Mounting plate for a robot's computer and control boxes, 100 a year. It has to lift out upward as one unit, with its leads still on, between two body covers that stand 298 apart. A fixed deck 180 above the plate covers its rear 48, so on its way up the plate also has to come forward by that much.

Datum: centre line and axle, y rearward. It stands on four M5 standoffs at x ±138, y -147 and -205. It carries:
- a computer board, 170 square, centred at (-45, -140), on the mini-ITX holes C, F, H and J, with M3 standoffs;
- a control board, 100 x 80, centred at (94, -97), holes 92 x 72, M3 standoffs;
- a safety controller at (68, -184) and a network switch at (110, -184), each with two M4 screws 72 apart in y.

Together these weigh about 1.2 kg. Dry indoor air; leads come up from below.

Lifting out with the leads on rules out any cable hole: a lead through the plate would have to be unplugged first. So the plate is a plain rectangle, and every lead goes round its edge.

It is 294 × 176, which passes between the covers with 2 mm to spare on each side and still holds both boards and boxes side by side. I use 4 mm 5052, laser-cut, drilled and tapped. That thickness gives M4 one diameter of thread and M3 more, so boards and boxes need no nuts that nobody could reach from above.

The standoffs sit toward the front, and the rear edge overhangs them by 95. Even 10 N right at that edge bend the plate with only 950 / 784 = 1.2 MPa. The four standoff holes are 5.5, with play for a plate that is lowered in from above. Rounded 5 mm corners keep it from catching leads on the way out.

CAD program (build123d, mm):

```python
"""Electronics plate."""

from build123d import *

CLEAR = {3: 3.4, 4: 4.5, 5: 5.5, 6: 6.6, 8: 9, 10: 11}
SHELF_HALF = 147
SHELF_Y = -140
SHELF_D = 176
SHELF_T = 4
PC_AT, PC_SIDE = (-45, SHELF_Y), 170
ITX_HOLES = ((10.16, 6.35), (33.02, 163.83), (165.1, 6.35), (165.1, 163.83))  # mini-ITX holes C, F, H and J, from the socket edge and the slot edge
BOARD_AT = (94, -97)
BOARD_PITCH = (92, 72)
SAFETY_AT, SWITCH_AT = (68, -184), (110, -184)


def grid(a, b, at=(0, 0)):
    return [(at[0] + i * a / 2, at[1] + j * b / 2) for i in (1, -1) for j in (1, -1)]


def both(points):
    return [(s * p[0], *p[1:]) for s in (1, -1) for p in points]


def moved(points, by):
    return [(x + by[0], y + by[1]) for x, y in points]


SHELF_HOLES = grid(276, 58, (0, -176))
FEET = {"charger": grid(132, 90), "imu": [(0, 22), (0, -22)], "converter": [(0, 56), (0, -56)],
        "contactor": [(0, 25), (0, -25)], "resistor": both([(32, 0)]), "safety": [(0, 36), (0, -36)], "switch": [(0, 36), (0, -36)]}
BOX_HOLES = moved(FEET["safety"], SAFETY_AT) + moved(FEET["switch"], SWITCH_AT)
PC_HOLES = [(PC_SIDE / 2 - a, PC_SIDE / 2 - b) for a, b in ITX_HOLES]
BOARD_HOLES = moved(PC_HOLES, PC_AT) + grid(*BOARD_PITCH, BOARD_AT)
CUT = Mode.SUBTRACT


def holes(points, d):
    with Locations(*points):
        Circle(d / 2, mode=CUT)


def window(x0, x1, y0, y1, r=0, mode=CUT):
    with Locations(((x0 + x1) / 2, (y0 + y1) / 2)):
        RectangleRounded(abs(x1 - x0), abs(y1 - y0), r, mode=mode) if r else Rectangle(abs(x1 - x0), abs(y1 - y0), mode=mode)


# No lead passes through it, so it lifts out between the body covers with its leads on
with BuildPart() as plate:
    with BuildSketch():
        window(-SHELF_HALF, SHELF_HALF, SHELF_Y - SHELF_D / 2, SHELF_Y + SHELF_D / 2, 5, Mode.ADD)
        holes(SHELF_HOLES, CLEAR[5])
        holes(BOARD_HOLES, 3)
        holes(BOX_HOLES, 4)
    extrude(amount=-SHELF_T)

result = plate.part
```
